It sits on top of an air cylinder's piston, keeps a ring magnet in place and carries the split guide ring that centres the piston. Heights from the face where it is clamped to the piston.
- Clamped between a 13.8 mm piston seat below and a 10 mm rod shoulder at +1.2 mm; the rod's spigot is 6.47 mm.
- Magnet: 22 mm outside, from -3.2 to -0.2 mm, read by sensors outside the cylinder.
- Guide ring: 2.5 mm high, 1.55 mm thick, resting on the piston's top at -3.2 mm, in a 28.575 mm bore.
- At full stroke a 1.6 mm airway in the bore's wall is centred at +0.6 mm and must stay open.
- Yearly need: 300.

A steel washer would short the magnet's field away from the sensors, so this one is aluminium, 7075-T6. It is turned as a cup with band seat, magnet pocket and bore in one chucking, because the guide ring must run true to the rod.

The skirt hangs 3.1 mm down, 0.1 mm short of the piston, so the clamping force stays at the centre. Its 22.4 mm pocket clears the magnet by 0.2 mm a side. Its outside is 25.35 mm, which puts the guide ring at 28.45 mm, just under the bore.

A rim 27 mm in diameter starts 0.6 mm below the clamped face. That leaves 2.6 mm for the 2.5 mm ring, which is trapped but free to move. The rim stands 0.8 mm off the bore, so air from the port still gets in at full stroke.

CAD program (CadQuery, mm):

```python
"""Magnet washer. A cup over the magnet, with its origin on the face that is clamped to the piston."""

import cadquery as cq

EDGE = 0.3
MAGNET_D = 22
MAGNET_H = 3
BAND_SEAT_D = 25.35
BAND_H = 2.5
WASHER_D, WASHER_T, SKIRT_BORE, SKIRT_H = 27, 1.2, MAGNET_D + 0.4, MAGNET_H + 0.1  # its skirt carries the band
PISTON_BORE_D = 6.5


bore, seat, ledge = PISTON_BORE_D / 2, BAND_SEAT_D / 2, BAND_H - SKIRT_H
washer = (
    cq.Workplane("XZ")
    .polyline([
        (bore, 0), (SKIRT_BORE / 2, 0), (SKIRT_BORE / 2, -SKIRT_H), (seat - EDGE, -SKIRT_H), (seat, EDGE - SKIRT_H),
        (seat, ledge), (WASHER_D / 2, ledge), (WASHER_D / 2, WASHER_T), (bore + EDGE, WASHER_T), (bore, WASHER_T - EDGE)])
    .close()
    .revolve(360, (0, 0, 0), (0, 1, 0))
)

result = washer
```
